- Passes the push of a foot pedal to the flat top of a pump plunger, while the pedal swings 55 degrees and the contact wanders about 10 mm across that top.
- Turns on a fixed pin, 11.9 mm in diameter, between two side plates 44 mm apart.
- Plunger: hardened steel, 16 mm across, in the middle between the plates. At the worst point the contact is only about 10 mm long.
- Push: up to 2.6 kN.
- Room: the pedal's arms end 13 mm from the pin's axis.
- Oiled at assembly, then exposed to workshop grit. 1,500 a year.

A large radius lowers the contact pressure, and the arms' ends limit it to 13 mm. I take 22 mm in diameter, which clears them by 2 mm. With 2.6 kN on a 10 mm line, the pressure is still about 930 MPa, so the roller is C45 hardened to 50 HRC.

It is 43 mm long, much more than the plunger needs. That fills the gap between the side plates with 0.5 mm at each end, so the roller stays central without spacers. It also spreads the load along the pin: 2,600 / (12 x 43) = 5 MPa on average. At that pressure and slow swing, steel on an oiled pin needs no bush.

The 12 mm bore is ground after hardening, which gives 0.1 mm of play on the pin. The outer rims have 0.5 mm chamfers. The surface stays bare and oiled, as plating would not last under the contact.

The model, in FreeCAD:

```python
"""Roller."""

import FreeCAD as App
import Part
from FreeCAD import Vector

ROLLER_D = 22
ROLLER_PIN_D = 12
INNER = 54
CHEEK_T = 5

half = INNER / 2 - CHEEK_T - 0.5
base = Vector(0, 0, -half)

roller = Part.makeCylinder(ROLLER_D / 2, 2 * half, base)
rims = [e for e in roller.Edges if isinstance(e.Curve, Part.Circle)]
roller = roller.makeChamfer(0.5, rims)
roller = roller.cut(Part.makeCylinder(ROLLER_PIN_D / 2, 2 * half, base))

result = roller
Part.show(result)
```
